A controller chip on a server card gives off 4.5 W and must stay under 110 °C in 55 °C air, which flows at 1.5 m/s in the -x direction. Taking the chip's middle as x 0, y 0 and the cooler's underside as z 0, the chip touches it through a pad 23 mm square. The cooler may fill x -18.6 to 59, y -26.7 to 24.4 and z 0 to 11.47, and should weigh under 40 g. Two 3 mm pins pass through it at (-11.2, -18.4) and (10.9, 18.9); their heads are 5.2 across with undersides at z 6.7, and springs of 4.5 outside diameter below the heads press the cooler down with 8 N each when 4.8 long. The card is built 200,000 times a year.

Aluminium 6063 extrudes well and keeps the part near 21 g; the same shape in copper would be 70 g.

The block is 52 x 47 x 11, with a 2.2 base and twelve fins along the air, 1.1 thick at the root and 0.7 at the tip. Five cross cuts, 3 wide, split them into six columns, so the air film starts afresh on each.

The springs need seats at z 6.7 - 4.8 = 1.9, the same level as the cross cuts. Clearing them takes away seven fin pieces of 72. The 65 left have 7,050 mm² of flank, so at a cautious 20 W/m²K the sink rises by 32 °C, to about 87 °C. The chip's own rise comes on top, and a test must confirm it.

Eight slots run through the base at the edges. They end 10 mm in, which leaves the metal over the pad whole.

The bar is sawn, cross-cut, milled at the seats and slots, drilled 3.2 for the pins and tumbled.

The model, in FreeCAD:

```python
"""Heat sink: x along the fins from the end where the air leaves, y from the sink's middle, z from its underside.

The chip's middle is at x 16.2, y 0.5 here. SINK_AT and PINS are measured from the card's own origin.
"""

import FreeCAD as App
import Part
from FreeCAD import Vector

BOARD_T = 1.57
HOLE_D = 3.2
CHIP_H = 2.6
PAD_T = 0.5
PAD_SQUEEZE = 0.1
SINK_AT = (45.8, 44, BOARD_T + CHIP_H + PAD_T - PAD_SQUEEZE)
SINK_L, SINK_W, SINK_H, SINK_BASE = 52, 47, 11, 2.2
FINS, FIN_ROOT, FIN_TIP = 12, 1.1, 0.7  # tips thick enough for the die
COLUMNS, CUT_W, CUT_Z, SLOT_L = 6, 3, 1.9, 10
FIN_PITCH = (SINK_W - FIN_ROOT) / (FINS - 1)
FINS_Y = [(k - (FINS - 1) / 2) * FIN_PITCH for k in range(FINS)]
CUTS_X = [k * (SINK_L + CUT_W) / COLUMNS - CUT_W / 2 for k in range(COLUMNS + 1)]
SEATS = {-1: (0, 1, 3), 1: (2, 4, 2)}  # side: from cross cut, to cross cut, fins taken away
PINS = [(50.8, 26.1), (72.9, 63.4)]


def sink_section():
    corners = [(-SINK_W / 2, 0), (SINK_W / 2, 0)]
    for y in FINS_Y[::-1]:
        corners += [(y + FIN_ROOT / 2, SINK_BASE), (y + FIN_TIP / 2, SINK_H),
                    (y - FIN_TIP / 2, SINK_H), (y - FIN_ROOT / 2, SINK_BASE)]
    return [Vector(0, y, z) for y, z in corners]


SINK_HOLES = [(x - SINK_AT[0], y - SINK_AT[1]) for x, y in PINS]
SINK_SLOTS = [(CUTS_X[k], side) for side, (a, b, _) in SEATS.items() for k in range(1, COLUMNS) if k not in range(a + 1, b + (a == 0))]


def seat_depth(fins):
    return FIN_ROOT / 2 + (fins - 0.5) * FIN_PITCH


def long_edges(shape, z):
    """The edges along x at height z."""
    return [e for e in shape.Edges
            if abs(e.Length - SINK_L) < 1e-4 and all(abs(v.Z - z) < 1e-4 for v in e.Vertexes)]


section = sink_section()
sink = Part.Face(Part.makePolygon(section + section[:1])).extrude(Vector(SINK_L, 0, 0))
sink = sink.makeFillet(0.4, long_edges(sink, 0))

# the inner fin roots, without the two outer edges of the base
fin_roots = [e for e in long_edges(sink, SINK_BASE)
             if abs(e.Vertexes[0].Y) < (SINK_W - FIN_ROOT) / 2]
sink = sink.makeFillet(0.4, fin_roots)
sink = sink.makeFillet(0.3, long_edges(sink, SINK_H))

# cross cuts, and the seats of the two springs
sink = sink.cut([
    Part.makeBox(CUT_W, SINK_W, SINK_H, Vector(x - CUT_W / 2, -SINK_W / 2, CUT_Z))
    for x in CUTS_X[1:-1]
])
for side, (a, b, fins) in SEATS.items():
    depth = seat_depth(fins)
    sink = sink.cut(Part.makeBox(CUTS_X[b] - CUTS_X[a], 2 * depth, SINK_H,
                                 Vector(CUTS_X[a], side * SINK_W / 2 - depth, CUT_Z)))

sink = sink.cut([
    Part.makeBox(CUT_W, 2 * SLOT_L, SINK_H, Vector(x - CUT_W / 2, side * SINK_W / 2 - SLOT_L, 0))
    for x, side in SINK_SLOTS
])
sink = sink.cut([Part.makeCylinder(HOLE_D / 2, SINK_H, Vector(x, y, 0)) for x, y in SINK_HOLES])

result = sink.removeSplitter()
Part.show(result)
```
